Our blimp's four tail fins must stand square on soft, inflated cloth. Each fin gets one holder on either side, so we need 800 a year.

At the holder's middle, the skin curves with a radius of 2,290 mm along the fin and about 350 mm across it. The fin is a foam sheet 1.5 mm thick. Its root stands 4.3 mm off the skin, because a seam 4 mm high runs under two of the fins. The root is about 310 mm long.

One fin carries a rotor that pushes sideways with 0.13 N, 66 mm out from the skin. Lines between the fin tips help to steady it. On that fin, a ring comes within 11.6 mm of the skin, so stay below it.

The holder must be light, and must not have edges that cut the cloth. One shape should serve all eight places.

I choose a thin angle with one leg on the skin and one against the fin. Polystyrene, vacuum formed to a 0.3 mm wall over a curved ridge, keeps it light, and one simple tool makes all 800.

- Each leg is about 10 mm long. The fin starts 4.3 mm up, so it still gets about 5.7 mm of contact, and the edge stays about 1.5 mm clear of the ring.
- It is 180 mm long, to spread the load over the soft skin. The rotor's moment is only 0.13 x 66 = 8.6 N·mm.
- It follows the 2,290 mm radius. A straight angle would stand off by 90² / (2 x 2,290) = 1.8 mm at its ends.
- The skin leg droops by 0.8 degrees, as the hull falls away to the side.
- The corner is rounded to 1.3 mm. With the corner up on the tool, one level cut trims both legs.
- That cut slants through the skin leg at 45 degrees. A plain cut would leave a sharp edge and two square corners lying on the cloth. So the cut turns up at each end with a radius of 3 mm, seen from the side. This rounds the skin leg's corners over 3 mm along the leg and 3 x √2 = 4.2 mm across it.
- After trimming, the skin leg's edges are sanded round, at the ends too, to a radius of about 0.15 mm (half the wall). This takes only about 0.2 mm off the leg. The program draws the edges as trimmed.

CAD program (CadQuery, mm):

```python
"""Fin holder. A thin angle: one leg lies on the skin, one against the fin. Both are trimmed in one plane, with round corners; the skin leg's edges are then sanded round."""

import math
import cadquery as cq

HULL_LENGTH = 2100
HULL_ARCS = [(260, 36), (670, 24), (1065, 18), (1470, 12), (2050, 12), (2290, 14)]  # radius and turn of each arc of the meridian
HOLDER_STATION, HOLDER_LENGTH, HOLDER_LEG, HOLDER_WALL, HOLDER_DROOP, HOLDER_CORNER = 1696, 180, 10, 0.3, 0.8, 3


def sin(degrees):
    return math.sin(math.radians(degrees))


def cos(degrees):
    return math.cos(math.radians(degrees))


def tan(degrees):
    return math.tan(math.radians(degrees))


def hull_arcs():
    """Centre, radius, and first and last slope of each tangent arc of the meridian; the last one closes on the tail's tip."""
    arcs, x, r, slope = [], 0, 0, 90
    for radius, turn in HULL_ARCS:
        cx, cr = x + radius * sin(slope), r - radius * cos(slope)
        arcs.append((cx, cr, radius, slope, slope - turn))
        slope -= turn
        x, r = cx - radius * sin(slope), cr + radius * cos(slope)
    rest = HULL_LENGTH - x
    radius = (rest**2 + r**2) / (2 * (rest * sin(slope) + r * cos(slope)))
    cx, cr = x + radius * sin(slope), r - radius * cos(slope)
    return [*arcs, (cx, cr, radius, slope, -math.degrees(math.acos(-cr / radius)))]


def hull_at(station):
    """The hull's radius and slope at a station, and the radius of its meridian there."""
    cx, cr, radius = next(a[:3] for a in hull_arcs() if station <= a[0] - a[2] * sin(a[4]))
    slope = math.degrees(math.asin((cx - station) / radius))
    return cr + radius * cos(slope), slope, radius


def holder_ridge(inset):
    """The square corner between skin and fin, curved to the meridian; its foot falls away with the skin."""
    radius, leg = hull_at(HOLDER_STATION)[2], 2 * HOLDER_LEG
    section = (
        cq.Sketch()
        .polygon([(inset, inset), (leg, inset - leg * tan(HOLDER_DROOP)), (leg, leg), (inset, leg), (inset, inset)])
        .vertices(cq.selectors.NearestToPointSelector((0, 0, 0)))
        .fillet(1.3 - inset)
        .reset()
    )
    return (
        cq.Workplane("YZ")
        .placeSketch(section)
        .revolve(math.degrees(0.55 * HOLDER_LENGTH / radius), (0, -radius, 0), (1, -radius, 0))
        .mirror("YZ", union=True)
    )


# the cut, seen from the side with the legs at 45 degrees; sand the skin leg's edges to a radius of 0.15 afterwards
outline = cq.Sketch().rect(HOLDER_LENGTH, HOLDER_LEG * math.sqrt(2)).vertices().fillet(HOLDER_CORNER).reset()
trim = (
    cq.Workplane(cq.Plane((0, 0, 0), (1, 0, 0), (0, -1, 1)))
    .placeSketch(outline)
    .extrude(2 * HOLDER_LEG, both=True)
)

result = holder_ridge(0).cut(holder_ridge(HOLDER_WALL)).intersect(trim)
```
